Each corner of a 330 kg wheeled platform is raised by a bought jack. This part ties the jack to the deck.

Take as datum the vertical plane against which the jack's plate bears, at the height of the deck's top; y runs inward, x along the deck's edge.

- The jack's plate is 160 wide and reaches from 30 below the deck's top to 104 above. Use its holes for M10 at x = ±55, 25 and 83 up. The jack's axis is 67 outside the datum plane.
- The deck's edge is at y = 10. Under its top are M10 holes at x = ±55, at y = 35 and 85.
- A 6 mm web with legs of 72 will be welded into the inside corner at x = 0.

If two diagonal jacks carry everything, each pushes up with 1,620 N. The parts are handled at assembly. We use 160 a year.

Two flat faces at right angles, each with four bolts, are what rolled angle already gives. So it is a 160 mm length of 100 x 100 x 6 angle in S235, sawn, drilled in a jig and tumbled. The length matches the jack's plate.

The jack pushes up outside the deck, so the foot tries to lift at its outer bolts and presses down at its inner edge. About that edge, at y = 100, the moment is 1,620 N x 167 mm = 271 N m. Shared by distance, each outer M10 pulls about 2 kN, which is light.

Across the outer bolt holes the foot alone would see 1,620 N x 102 mm = 165 N m on (160 - 22) x 6² / 6 = 828 mm³. That is 200 MPa, of 235 at yield, which is why the web in the corner has to share it.

All eight holes are 11 mm. The lower pair in the upright leg is 25 up, so its nuts clear the foot.

The model, in CadQuery:

```python
"""Jack bracket."""

import cadquery as cq

CLEAR = {3: 3.4, 4: 4.5, 5: 5.5, 6: 6.6, 8: 9, 10: 11, 12: 13.5, 16: 17.5, 20: 22}

length, leg, wall = 160, 100, 6
bolt = 55
foot_bolts = (35, 85)
jack_bolts = (25, 83)

foot = (
    cq.Workplane("XY")
    .pushPoints([(side * bolt, y) for side in (-1, 1) for y in foot_bolts])
    .circle(CLEAR[10] / 2)
    .extrude(wall)
)
jack = (
    cq.Workplane("XZ")
    .pushPoints([(side * bolt, z) for side in (-1, 1) for z in jack_bolts])
    .circle(CLEAR[10] / 2)
    .extrude(-wall)
)

bracket = (
    cq.Workplane("YZ")
    .polyline([(0, 0), (leg, 0), (leg, wall), (wall, wall), (wall, leg), (0, leg)])
    .close()
    .extrude(length / 2, both=True)
    .cut(foot)
    .cut(jack)
)

result = bracket
```
